- Carries a robot's battery, closes most of the opening in its floor plate, and comes out downward with the pack.
- Datum: the opening's centre on the plate's underside; x across, y to the rear.
- Opening: 143 (x) x 87 mm, crossed by a slot 64 (x) x 126 mm. From y = -33 to +30 its ends run into the openings for the wheel carriers, which swing up and down with their flanks at x = ±76.
- M4 threads in the plate at (±54, -54) and (±46, +54).
- Pack: 136 (x) x 84 x 72 mm, 1.6 kg, resting on a foam pad 58 (x) x 62 mm in the middle. It must not slide along x.
- A strap over the pack has feet at (±20, ±54), screwed from above with M4.
- Load: jolts of 5 g in a van, about 80 N.
- Wrong refitting must be impossible.
- Indoor floors, some dust.
- Yearly need: 100.

A flat plate would carry the weight but let the pack slide, so the hatch is a tray: 2 mm steel with both ends folded up. The ends stand 137 mm apart inside, which leaves the pack 0.5 mm at each end. They are 52 mm wide. Their outsides lie 1 mm inside the opening's 143 mm, and 5.5 mm from the wheel carriers.

The floor is 124 x 126 mm and reaches past the opening, in front and behind, to the plate's threads. The foam spreads 80 N over the middle 62 mm of a 108 mm span. That gives 40 x (54 - 15.5) = 1,540 N mm, or 19 MPa, which suits soft DC01. Small gaps stay open at the corners, where the floor is narrower than the opening.

Four clinch nuts take the strap's screws, so no loose nut has to be held under the hatch. The plate's screws sit at two pitches, 108 and 92 mm, and the hatch therefore fits one way round only. Laser cutting and two bends need no tool of its own. Zinc protects it.

The part in build123d (millimetres):

```python
"""Battery hatch. The pack is strapped to this tray and comes out downward with it. The ends keep it from sliding.
z = 0 is the hatch's underside, 2 mm below the plate's."""

import math
from build123d import *

def grid(us, vs):
    return [(u, v) for u in us for v in vs]


def both(u):
    return (-u, u)


CLEAR = {2: 2.4, 2.9: 3.2, 3: 3.4, 3.5: 4.2, 4: 4.5, 5: 5.5, 6: 6.6, 10: 10.5}
CLINCH = {3: 4.2, 4: 5.4, 6: 8.7}
BATTERY = (136, 84, 72)
HATCH_T = 2
HATCH = (124, 126)
BATTERY_SCREWS = grid(both(20), both(54))
HATCH_SCREWS = grid(both(54), [-54]) + grid(both(46), [54])  # the hatch fits one way round only
CUT = Mode.SUBTRACT


def level(z):
    """Sketch plane (x, y) that extrudes up."""
    return Plane.XY.offset(z)


def front(y):
    """Sketch plane (x, z) that extrudes forward."""
    return Plane.XZ.offset(-y)


def rounds(plane, spots, d, length, mode=Mode.ADD):
    """Round bosses on a sketch plane."""
    with BuildSketch(plane) as circles:
        with Locations(*spots):
            Circle(d / 2)
    extrude(circles.sketch, length, dir=plane.z_dir, mode=mode)


def holes(plane, spots, d, depth):
    rounds(plane, spots, d, depth, CUT)


def pads(plane, spots, size, length, r=0, mode=Mode.ADD):
    """Rectangular pads on a sketch plane, with corners of radius r."""
    with BuildSketch(plane) as shapes:
        with Locations(*spots):
            RectangleRounded(*size, r) if r else Rectangle(*size)
    extrude(shapes.sketch, length, dir=plane.z_dir, mode=mode)


def beside(line, by):
    """The corners of a line, moved sideways to its right."""
    ways = [Vector(b[1] - a[1], a[0] - b[0]).normalized() for a, b in zip(line, line[1:])]
    mitres = [(p + q) / (1 + p.dot(q)) for p, q in zip(ways[:1] + ways, ways + ways[-1:])]
    return [(u + by * m.X, v + by * m.Y) for (u, v), m in zip(line, mitres)]


def folded(plane, line, t, length):
    """Sheet of thickness t, folded along a middle line with an inner radius of t."""
    with BuildSketch(plane) as section:
        Polygon(*beside(line, t / 2), *beside(line, -t / 2)[::-1], align=None)
        for k, (a, b, c) in enumerate(zip(line, line[1:], line[2:]), 1):
            left = math.copysign(1, (b[0] - a[0]) * (c[1] - b[1]) - (b[1] - a[1]) * (c[0] - b[0]))
            for face, radius in ((left, 2 * t), (-left, t)):
                fillet(section.vertices().sort_by_distance((*beside(line, face * t / 2)[k], 0))[0], radius)
    extrude(section.sketch, length, dir=plane.z_dir)


MIDDLE = [(0, 0)]

t, width = HATCH_T, 52
end = BATTERY[0] / 2 + 0.5 + t / 2
with BuildPart() as hatch:
    folded(front(width / 2), [(-end, 22), (-end, t / 2), (end, t / 2), (end, 22)], t, width)
    pads(level(0), MIDDLE, HATCH, t, 6)
    holes(level(0), HATCH_SCREWS, CLEAR[4] + 0.3, t)
    holes(level(0), BATTERY_SCREWS, CLINCH[4], t)

result = hatch.part
```
